In a wiper linkage, a push rod rocks each wiper shaft through this arm. Positions count from the shaft's axis and the arm's top face.
- The shaft's serrated foot is 10 mm in diameter. It has a 14 mm collar above the arm and is riveted to a 13 mm head below.
- A ball stud stands 50 mm away, parallel to the shaft. Its shank is 8 mm, with a 12.3 mm collar above and an 11.5 mm rivet head below. The ball's centre is 9.5 mm above the top face.
- Both shanks can be made to suit the arm's thickness.
- With a frozen blade the rod pushes with 1250 N and the shaft sees 55 N m. In normal wiping the load is about a tenth of that.
- Rain and salt.
- 600,000 a year.

The arm is a flat stamping in S355, 19 mm wide and 4 mm thick, tumbled and zinc plated. Flat strip is enough, because the main load bends it edgewise.

The section through the 10 mm hole decides the thickness. Its modulus is 206 mm³, so 55 N m gives 267 MPa. At 3 mm the stress would be 357 MPa, above the yield of 355.

The ball sits 11.5 mm above the arm's middle plane, so the rod also twists the arm. Together the two bring the surface to about its yield. There is no margin in the frozen case, and that must be tested.

The holes leave 4.5 and 5.5 mm of metal at the sides, more than one thickness, so they pierce cleanly. The stud end is round. The shaft end is square with 3 mm corners.

The part in CadQuery (millimetres):

```python
"""Lever. The shaft's axis is at x = y = 0; z = 0 is the underside, so the top face lies at z = 4."""

import cadquery as cq

SERRATION_D = 10
LEVER_R, LEVER_W, LINK_T = 50, 19, 4
STUD_NECK = 8


lever = (
    cq.Workplane("XY")
    .moveTo(-LEVER_W / 2, -LEVER_W / 2)
    .lineTo(LEVER_R, -LEVER_W / 2)
    .threePointArc((LEVER_R + LEVER_W / 2, 0), (LEVER_R, LEVER_W / 2))
    .lineTo(-LEVER_W / 2, LEVER_W / 2)
    .close()
    .extrude(LINK_T)
    .edges("|Z and <X")
    .fillet(3)
    .faces(">Z")
    .workplane(origin=(0, 0, 0))
    .hole(SERRATION_D)
    .faces(">Z")
    .workplane(origin=(LEVER_R, 0, 0))
    .hole(STUD_NECK)
)

result = lever
```
